On the right of a toy drone's nose, a dark insert has to look like a camera eye beside a small square window, and let a lamp shine through the window. It goes in from behind a curved face, 1.2 mm thick, whose outer radius is 13.7 about an upright axis at x = 0. Heights are from the floor. The face has a round hole of 7.6 at x = 3.5, z = 55.9, and a 5.2 square one with 1.8 corners at x = −4.4, z = 55.6.

Two ears on the back of the face must stay clear: x −3.6 to −0.4 above z = 59.2, and x ±1.6 below z = 51.8. Ribs of the body stand behind, at 11.3 from the axis, and the lamp's tip reaches 11.1. It carries no load beyond knocks. Volume is 200,000 a year.

The insert must be dark yet pass light, and it sits where the nose gets knocked, so it is tinted PC, injection moulded. Eye and window are one piece: a curved plate 1.1 mm thick that lies against the back of the face, with two raised areas that fill the holes. One part to glue keeps both in line.

The plate runs from 12.5 to 11.4 mm radius, which leaves 0.1 mm to the ribs behind. Its outline stays above the lower ear and steps down under the upper one, so the face's ears remain free.

Both raised areas have 0.1 mm of play round them. The square one ends 0.1 mm below the face. The round one is cut by a sphere of 9.4 mm radius and stands 0.5 mm proud at its centre, so it catches the light like a real lens.

The model, in build123d:

```python
"""Right pod lens."""

from math import hypot
from build123d import *

PLAY = 0.1  # on each side
POD_R = 14
EYE, EYE_D = (3.5, 55.9), 7.6
PORT, PORT_W = (-4.4, 55.6), 5.2


def shifted(corners, by, closed=True):
    """The corners of an anticlockwise outline, moved inward."""
    out, n = [], len(corners)
    for i, p in enumerate(corners):
        ways = [(b[0] - a[0], b[1] - a[1]) for a, b in ((corners[i - 1], p), (p, corners[(i + 1) % n]))]
        if not closed:
            ways = [ways[i == 0], ways[i < n - 1]]
        (ax, ay), (bx, bv) = [(x / hypot(x, y), y / hypot(x, y)) for x, y in ways]
        k = by / (1 + ax * bx + ay * bv)
        ease = [max(e - k * (ax * bv - ay * bx), 0.3) if e else 0 for e in p[2:]]
        out.append((p[0] - k * (ay + bv), p[1] + k * (ax + bx), *ease))
    return out


def eased(corners, place):
    """A closed outline with rounded corners; place puts each (u, v) in space."""
    n, points = len(corners), [Vector(c[0], c[1]) for c in corners]

    def toward(i, k):
        way = points[k % n] - points[i]
        return points[i] + way.normalized() * min(corners[i][2], way.length * (0.48 if corners[k % n][2] else 0.95))

    def at(p):
        return Vector(place(p.X, p.Y))

    edges = []
    for i in range(n):
        if corners[i][2]:
            edges.append(Edge.make_bezier(at(toward(i, i - 1)), at(points[i]), at(toward(i, i + 1))))
        edges.append(Edge.make_line(at(toward(i, i + 1)), at(toward((i + 1) % n, i))))
    return Wire(edges)


def ruled(outlines):
    """A solid that runs straight from each outline to the next; its flat faces are true planes."""
    faces = [Face(outlines[0]), Face(outlines[-1])]
    for near, far in zip(outlines, outlines[1:]):
        for a, b in zip(near.edges(), far.edges()):
            p = [a @ 0, a @ 1, b @ 1, b @ 0]
            flat = a.geom_type == GeomType.LINE and abs((p[1] - p[0]).cross(p[3] - p[0]).normalized().dot(p[2] - p[0])) < 1e-8
            faces.append(Face(Wire.make_polygon(p)) if flat else Face.make_surface_from_curves(a, b))
    return Solid(Shell(faces))


def along_z(u, v, w):
    return u, v, w


def along_y(u, v, w):
    return u, w, v


def tiered(corners, tiers, wall=0, place=along_z):
    """A solid through one outline at several levels, each with its inset. With wall: the room inside it."""
    if wall:
        side = [(-60, tiers[0][0]), *[(-inset, w) for w, inset in tiers], (-60, tiers[-1][0])]
        tiers = [(w, -r) for r, w in shifted(side, wall)[1:-1]]
    return ruled([eased(shifted(corners, inset), lambda u, v: place(u, v, w)) for w, inset in tiers])


def lathed(profile, angle=360):
    """A solid of revolution about z through points (radius, z)."""
    return Solid.revolve(Face(Wire.make_polygon([(r, 0, z) for r, z in profile])), angle, Axis.Z)


def pod_prism(corners, inset=0):
    """An outline on the pod's face, drawn along the pod's line of sight."""
    return tiered(corners, [(-POD_R - 1, inset), (-6.5, inset)], place=along_y)


def pod_ring(outer, inner):
    return lathed([(inner, 45), (outer, 45), (outer, 65), (inner, 65)])


FACE_R, LENS_T = (POD_R - 0.3, POD_R - 1.5), 1.1


def eye_prisms(inset):
    (u, z), h = PORT, PORT_W / 2
    port = pod_prism([(u - h, z - h, 1.8), (u + h, z - h, 1.8), (u + h, z + h, 1.8), (u - h, z + h, 1.8)], inset)
    return Solid.make_cylinder(EYE_D / 2 - inset, 8.5, Plane((EYE[0], -POD_R - 1, EYE[1]), z_dir=(0, 1, 0))), port


eye, port = eye_prisms(PLAY)
plate = [(-7.2, 52.6, 3), (7.8, 51.4, 4.5), (8.2, 60.5, 4.5), (1.2, 60.2, 0.5), (0.2, 59, 0), (-8.2, 58.8, 2)]
aim = Vector(EYE[0], -POD_R + 0.4).normalized()
with BuildPart() as lens:
    add(pod_ring(FACE_R[1], FACE_R[1] - LENS_T) & pod_prism(plate))
    add(pod_ring(FACE_R[0] - 0.1, FACE_R[1] - 0.5) & port)
    add(pod_ring(POD_R + 1, FACE_R[1] - 0.5) & eye & (Pos(aim * (FACE_R[0] - 8.9)) * Pos(0, 0, EYE[1]) * Solid.make_sphere(9.4)))

result = lens.part
```
